A prosthetic knee is hung from the socket by this male adapter. Measured from the flat on top of the knee's dome, it must offer the standard four faces: 11.2 mm high, 16.8 mm across the top, leaning inward by 15° toward the base. Four M8 set screws in the receiver press on them with about 9 kN each. Underneath, the aluminium dome has a round recess, 21 mm wide and 1.5 mm deep, then a 14 mm square pocket with 2.5 mm corner radii, whose floor is 6.3 mm below the flat. An M8x1 bolt with a 60° conical head, 12 mm across, pulls it down with 17 kN and may not stand above the top. The worst bending moment is 115 N m, and twist must not turn it. It meets sweat and rain. Yearly need: 1,500.

The set screws would dent anything soft, so I take 420 stainless, turned from bar, milled on its faces and spigot, then hardened and passivated.

The neck decides the strength. It is 12.7 mm across with an 8.2 mm bolt hole through it, a section modulus of about 300 mm³, so 115 N m gives about 380 MPa. Hardened 420 carries that easily, and a 2.8 mm radius at the foot of each face softens the corner.

Under the faces a 20.8 mm flange sits in the recess. The square spigot below it is 13.9 mm wide, which leaves 0.1 mm of play, and takes the twist. It is 4.5 mm long and stops 0.3 mm above the pocket's floor, so the flange always seats first. The 60° countersink opens to 12.6 mm at the top. At the upper edge of each face, where the crown is rounded off, the wall is only about 2.2 mm, but the bolt's head fills the cone and backs it.

CAD program (CadQuery, mm):

```python
"""Pyramid."""

import cadquery as cq
from math import acos, atan2, cos, degrees, hypot, radians, sin, sqrt, tan

lead_in = 0.3
pyramid_h, pyramid_w, pyramid_lean, pyramid_root_r = 11.2, 16.8, 15, 2.8
crown_r, crown_round, neck_r, neck_round, flange_r, flange_h = 10, 3.2, 8.6, 3.2, 10.4, 0.3
flange_sunk = 1.5
spigot_w = 14
spigot_l = 4.5
spigot_r = 2.5
spigot_play = 0.1
bolt_hole_d = 8.2
bolt_seat_d = 12.6
bolt_seat_angle = 60
FAR = 40  # beyond any face of a piece


def toward(start, angle, length):
    """The point at a length from start, at an angle from the second axis toward the first."""
    return start[0] + length * sin(radians(angle)), start[1] + length * cos(radians(angle))


def tangent(a, b):
    """The straight from circle a to circle b, each (x, y, radius); a negative radius turns clockwise."""
    span = hypot(b[0] - a[0], b[1] - a[1])
    slant = (a[2] - b[2]) / span
    side = atan2(b[1] - a[1], b[0] - a[0]) - acos(slant if abs(slant) < 1 - 1e-9 else round(slant))
    return [(x + r * cos(side), y + r * sin(side)) for x, y, r in (a, b)]


def outline(circles, plane="XY"):
    """A closed wire of arcs and their tangents, counter-clockwise; a circle of radius 0 is a corner."""
    straights = [tangent(a, b) for a, b in zip(circles, circles[1:] + circles[:1])]
    wire = cq.Workplane(plane).moveTo(*straights[-1][1])
    for (x, y, r), (_, start), (end, onward) in zip(circles, straights[-1:] + straights, straights):
        if r:
            first, last = (degrees(atan2(u - x, v - y)) for u, v in (start, end))
            swing = (last - first) % (360 if r < 0 else -360)
            wire = wire.threePointArc(toward((x, y), first + swing / 2, abs(r)), end)
        if hypot(end[0] - onward[0], end[1] - onward[1]) > 1e-4:
            wire = wire.lineTo(*onward)
    return wire.close()


def mirrored(half):
    """A symmetric outline from its right half, which runs from bottom to top."""
    return half + [(-x, y, r) for x, y, r in reversed(half) if x]


neck_z = flange_h + sqrt(neck_round**2 - (neck_r + neck_round - flange_r) ** 2)
pyramid_turned = [
    (flange_r, -flange_sunk, 0),
    (flange_r, flange_h, 0),
    (neck_r + neck_round, neck_z, -neck_round),
    (crown_r - crown_round, pyramid_h - crown_round, crown_round),
    (0, pyramid_h, 0),
]
root_z = flange_h + pyramid_root_r
root_x = pyramid_w / 2 - (pyramid_h - root_z) * tan(radians(pyramid_lean)) + pyramid_root_r / cos(radians(pyramid_lean))
pyramid_face = [
    (flange_r + 1, flange_h, 0),
    (root_x, root_z, -pyramid_root_r),
    (*toward((pyramid_w / 2, pyramid_h), pyramid_lean, 1), 0),
]

part = outline([(0, -flange_sunk, 0)] + pyramid_turned, "XZ").revolve(360, (0, 0, 0), (0, 1, 0))
for plane in ("XZ", "YZ"):
    part = part.intersect(outline(mirrored([(flange_r + 1, -FAR, 0)] + pyramid_face), plane).extrude(FAR, both=True))
part = part.faces("<Z").edges().chamfer(lead_in)

# A square spigot sets its faces true to the knee axis and takes the twist; the bolt draws the flange into the dome's recess
spigot = (
    cq.Workplane("XY", origin=(0, 0, -flange_sunk - spigot_l))
    .box(spigot_w - spigot_play, spigot_w - spigot_play, spigot_l, centered=(True, True, False))
    .edges("|Z")
    .fillet(spigot_r)
    .faces("<Z")
    .edges()
    .chamfer(lead_in)
)

result = (
    part.union(spigot)
    .faces(">Z")
    .workplane(origin=(0, 0, pyramid_h))
    .cskHole(bolt_hole_d, bolt_seat_d, bolt_seat_angle)
)
```
